- The fixed half of a clamp that holds a welding torch on a swivelling arm.
- Torch: a round body of 15 to 20 mm, clamped across its axis. It must centre itself.
- Behind it: a steel spigot with a flat 26 mm end face. Two M5 threads, 10 mm deep, lie 8 mm either side of its centre, in line with the clamp's bolts. The torch's axis crosses the spigot's.
- In front: a loose half, drawn up by an M10 stud 30 mm to one side of the torch's axis and an M8 eye bolt 30 mm to the other. The stud is anchored in this part. The eye bolt passes through to a nut behind.
- Load: 1.5 kN in each bolt.
- Heat from the torch, spatter. Weight counts at the end of a long arm.
- 300 a year.

A light block with a vee does the job: 80 mm long to take both bolts, 30 mm high along the torch, and 14 mm thick.

The vee is 18 mm wide and 5 mm deep. A 20 mm torch touches both flanks about 5 mm from the middle, so it centres itself. The shallow vee leaves 9 mm of metal at its root. There the bolts bend the block with 1.5 kN × 25 mm = 38 N m, or 93 MPa at most, without counting the spigot's support. A356 carries that in the T6 condition, which the casting order must state.

Two 5.5 mm holes take the spigot's screws. Their counterbores are 10 mm deep, so the heads lie no higher than the vee's root and can't touch the torch. The M10 hole is threaded through the full 14 mm. The M8 bolt has a 9 mm clear hole.

Investment casting forms the block, the vee and 2 mm rounds, and only the holes are machined.

The model, in build123d:

```python
"""Torch clamp."""

from build123d import *

CLEAR = {3: 3.4, 4: 4.5, 5: 5.5, 6: 6.6, 8: 9, 10: 11, 12: 13.5}
BLEND_R = 2
CLAMP_T = 14
CLAMP_L = 80
CLAMP_H = 30
CLAMP_BOLT_Y = 30
CLAMP_VEE = 9
CLAMP_NOTCH = 5
SPIGOT_SCREWS = ((-8, 0), (8, 0))
SPIGOT_SINK_D = 10
SPIGOT_SINK = 10


def outline(plane, points):
    """A closed polygon as a sketch, whichever way round it is listed."""
    turn = sum(a[0] * b[1] - a[1] * b[0] for a, b in zip(points, points[1:] + points[:1]))
    with BuildSketch(plane) as sketch:
        Polygon(*(points if turn > 0 else points[::-1]), align=None)
    return sketch.sketch


def circles(plane, d, spots=((0, 0),), bore=0):
    with BuildSketch(plane) as sketch:
        with Locations(*spots):
            Circle(d / 2)
            if bore:
                Circle(bore / 2, mode=Mode.SUBTRACT)
    return sketch.sketch


def rectangles(plane, w, h, spots=((0, 0),), r=0):
    with BuildSketch(plane) as sketch:
        with Locations(*spots):
            RectangleRounded(w, h, r) if r else Rectangle(w, h)
    return sketch.sketch


def cut(sketch, depth, both=False):
    extrude(sketch, amount=depth, both=both, mode=Mode.SUBTRACT)


def drill(plane, d, depth, spots=((0, 0),), both=False):
    cut(circles(plane, d, spots), depth, both)


def torch_clamp_casting():
    """The fixed half; x = 0 faces the loose one."""
    with BuildPart() as casting:
        extrude(rectangles(Plane.YZ, CLAMP_L, CLAMP_H), amount=CLAMP_T)
        cut(outline(Plane.XY, [(0, -CLAMP_VEE), (CLAMP_NOTCH, 0), (0, CLAMP_VEE)]), CLAMP_H, both=True)
        fillet([e for e in casting.edges().filter_by(Axis.Z) if e.center().X > 1], BLEND_R)
    return casting.part


with BuildPart() as clamp:
    add(torch_clamp_casting())
    drill(Plane.YZ, 10, CLAMP_T, [(CLAMP_BOLT_Y, 0)])
    drill(Plane.YZ, CLEAR[8], CLAMP_T, [(-CLAMP_BOLT_Y, 0)])
    drill(Plane.YZ, CLEAR[5], CLAMP_T, SPIGOT_SCREWS)
    drill(Plane.YZ, SPIGOT_SINK_D, SPIGOT_SINK, SPIGOT_SCREWS)

result = clamp.part
```
